We need the cross-piece that hangs a soft front roller on the nose of a pool cleaner and lets it follow the floor, 4° up and down.

Datum: middle of the roller's axis, y rearward, z up. The roller is 52 mm across and 154 long. Two arms carry it; they plug into this piece's ends at x ±108, on a line at y 9, z 27. Each plug is 16.8 mm across and 13 deep, with a 2.9 mm screw on its axis, and must not turn. Two 6.2 mm hinge pins lie at y 14.5, z 44.5. They pass through this piece from outside, heads at x ±42.4, into lugs on the nose, 4 mm thick at x ±28.7. At x ±86 and z 18 to 22, the body's front stands at about y 30.5.

A slanting knock on the pool's wall puts about 55 N on one end of the roller and 100 N across one pin. Sun, chlorine, grit. 30,000 a year.

A tube suits the round plugs and, where it is closed, resists the twist of a one-sided knock. I make it 22 mm across, in ASA for the sun, moulded together with the bracket for the pins.

But the roller's fins reach 26 mm above its axis, and the tube's underside would lie at 16. So over the roller it is cut away to 27.5 mm, which leaves 1.5 mm for grit to pass. What remains is less than half a shell, so its wall is 3.5 mm there instead of 2.5, and it runs into the closed ends with a 3 mm radius, where the bending would otherwise find a sharp corner. Cut open, it hardly resists twist: its torsion constant is about 260 mm⁴, against 14,800 for the closed tube. So when one end is knocked alone, it is the heel on that side, meeting the body, that stops it turning back.

Each end has a 17 mm bore, a post for the screw, and a key that stops the arm turning. The bracket is a 68 mm wide shell, open toward the nose. Long collars guide the pins close to the lugs, so the 100 N hardly bends them. Two heels near the ends pass a straight knock on to the body.

The part in FreeCAD (millimetres):

```python
"""Roller beam."""

import math
import FreeCAD as App
import Part
from FreeCAD import Vector

WALL = 2.5
SIDES = (-1, 1)
PILOT = 2.4
BOSS = 6.5
NOSE_PIN_X = 42.4
NOSE_PIN = (-243.5, 70.5)
ROLLER_AT = (-258, 26)
ROLLER_R = 26
ROLLER_HALF = 77
BEAM_AT, BEAM_R, BEAM_HALF, ARM_CUP = (-249, 53), 11, 108, 13
ROLLER_GAP, RELIEF_WALL, RELIEF_R = 1.5, 3.5, 3  # the cross tube is cut away over the fins, so that grit passes; its wall is thicker there, and runs round into the ends
RELIEF_Z = ROLLER_AT[1] + ROLLER_R + ROLLER_GAP - BEAM_AT[1]
ARM_LEAN = math.degrees(math.atan2(BEAM_AT[0] - ROLLER_AT[0], BEAM_AT[1] - ROLLER_AT[1]))


def slope(degrees):
    return math.tan(math.radians(degrees))


def peg(d, z0, z1, draft=0.6):
    """A round boss or core pin, d across at z0, that narrows toward z1."""
    base, axis, height = Vector(0, 0, z0), Vector(0, 0, z1 - z0), abs(z1 - z0)
    tip = d / 2 - height * slope(draft)
    return Part.makeCone(d / 2, tip, height, base, axis) if draft else Part.makeCylinder(d / 2, height, base, axis)


def ring(x0, x1, y0, y1, z, r=0):
    """A closed rectangle at height z, with round corners."""
    if not r:
        return Part.makePolygon([Vector(x, y, z) for x, y in ((x0, y0), (x1, y0), (x1, y1), (x0, y1), (x0, y0))])
    arcs = []
    for x, y, start in ((x0 + r, y0 + r, 180), (x1 - r, y0 + r, 270), (x1 - r, y1 - r, 0), (x0 + r, y1 - r, 90)):
        arcs.append([Vector(x, y, z) + Vector(*polar(r, start + a), 0) for a in (0, 45, 90)])
    edges = []
    for arc, after in zip(arcs, arcs[1:] + arcs[:1]):
        edges.append(Part.Arc(*arc).toShape())
        edges.append(Part.LineSegment(arc[-1], after[0]).toShape())
    return Part.Wire(edges)


def pad(x0, x1, y0, y1, z0, z1, r=0, draft=0.6):
    """A rib, pad or pocket that has these sizes at z0 and narrows toward z1."""
    (x0, x1), (y0, y1) = sorted((x0, x1)), sorted((y0, y1))
    steps = ((z0, 0), (z1, abs(z1 - z0) * slope(draft)))
    return Part.makeLoft([ring(x0 + e, x1 - e, y0 + e, y1 - e, z, r and r - e) for z, e in steps], True, True)


def outline(runs, place):
    """A closed outline from runs: a single point is a corner, a list of points a smooth curve. place puts each in space."""
    runs = [[Vector(*place(*p)) for p in (run if isinstance(run, list) else [run])] for run in runs]
    edges = []
    for run, after in zip(runs, runs[1:] + runs[:1]):
        if len(run) > 1:
            curve = Part.BSplineCurve()
            curve.interpolate(run)
            edges.append(curve.toShape())
        edges.append(Part.LineSegment(run[-1], after[0]).toShape())
    return Part.Wire(edges)


def fin(runs, x, thickness):
    """A plate with this (y, z) outline about x; thickness(y, z) gives it its draft."""
    return Part.makeLoft([outline(runs, lambda y, z: (x + s * thickness(y, z) / 2, y, z)) for s in SIDES], True, True)


def polar(r, degrees):
    return r * math.cos(math.radians(degrees)), r * math.sin(math.radians(degrees))


def across(shape, side, y=0, z=0):
    """The shape with its z axis turned to +x or -x, through (y, z)."""
    turn = App.Rotation(Vector(0, side, 0), Vector(0, 0, 1), Vector(side, 0, 0), "ZXY")
    return shape.transformed(App.Placement(Vector(0, y, z), turn).toMatrix())


def back(shape):
    """The shape with its z axis turned to -y."""
    return shape.rotated(Vector(0, 0, 0), Vector(1, 0, 0), 90)


def make_roller_beam():
    """Cross tube with the bracket that hangs on two pins at the nose; its origin is on the tube's axis, 9 mm behind the roller's and 27 above it.
    NOSE_PIN, ROLLER_AT and BEAM_AT are (y, z) from the middle of the cleaner, at floor level."""
    (y, z), inner, shell, end = BEAM_AT, BEAM_R - WALL, BEAM_R - RELIEF_WALL, ROLLER_HALF + 2
    py, pz = NOSE_PIN[0] - y, NOSE_PIN[1] - z

    beam = across(peg(2 * BEAM_R, -BEAM_HALF, BEAM_HALF, draft=0), 1)
    parts = [back(pad(-34, 34, 5, 88.7 - z, 0, end_y, 3, draft)) for end_y, draft in ((-10.3, 0.6), (1.5, 6))]
    for s in SIDES:
        parts.append(across(peg(10.2, 32, NOSE_PIN_X - 0.4), s, py, pz))
        parts.append(fin([(5, -9.3), (19.5, -9), (19.5, -5), (9, 4.5)], s * 86, lambda a, _: 2.9 - a * 0.02))  # heel that takes a knock to the body
    beam = beam.fuse(parts).removeSplitter()
    beam = beam.cut(back(pad(-31.4, 31.4, 0, 86.05 - z, -0.9, -12, 1, -0.6)))

    relief = [(12, -12), (-12, -12), (-12, RELIEF_Z + 0.2), [(-shell, RELIEF_Z), *(polar(shell, a) for a in (150, 120, 92))], (12, shell + 0.3)]
    beam = beam.cut(Part.makeLoft([outline(relief, lambda a, b: (s * (end + a * 0.02), a, b)) for s in SIDES], True, True))
    # inside corners between the relief and the ends; the outer rim has all its vertices at BEAM_R
    corners = [e for e in beam.Edges
               if abs(abs(e.CenterOfMass.x) - end) < 0.5
               and min(math.hypot(v.Y, v.Z) for v in e.Vertexes) < BEAM_R - 1]
    beam = beam.makeFillet(RELIEF_R, corners)

    beam = beam.cut([back(pad(s * 8, s * 29, 25, 34, 0.3, 3, 1, -3)) for s in SIDES])
    beam = beam.cut(across(peg(6.5, -45, 45, draft=0), 1, py, pz))
    for s in SIDES:
        socket = peg(2 * inner, BEAM_HALF, end + WALL).cut(peg(BOSS, end, BEAM_HALF - ARM_CUP))
        beam = beam.cut(across(socket, s))
        key = across(pad(-1.1, 1.1, inner - 1.3, inner + 0.5, end + 1, BEAM_HALF - 1), s)  # key for the arm
        beam = beam.fuse(key.rotated(Vector(0, 0, 0), Vector(1, 0, 0), -ARM_LEAN)).removeSplitter()
        beam = beam.cut(across(peg(PILOT, BEAM_HALF - ARM_CUP, end + 2), s))
    return beam


result = make_roller_beam()
Part.show(result)
```
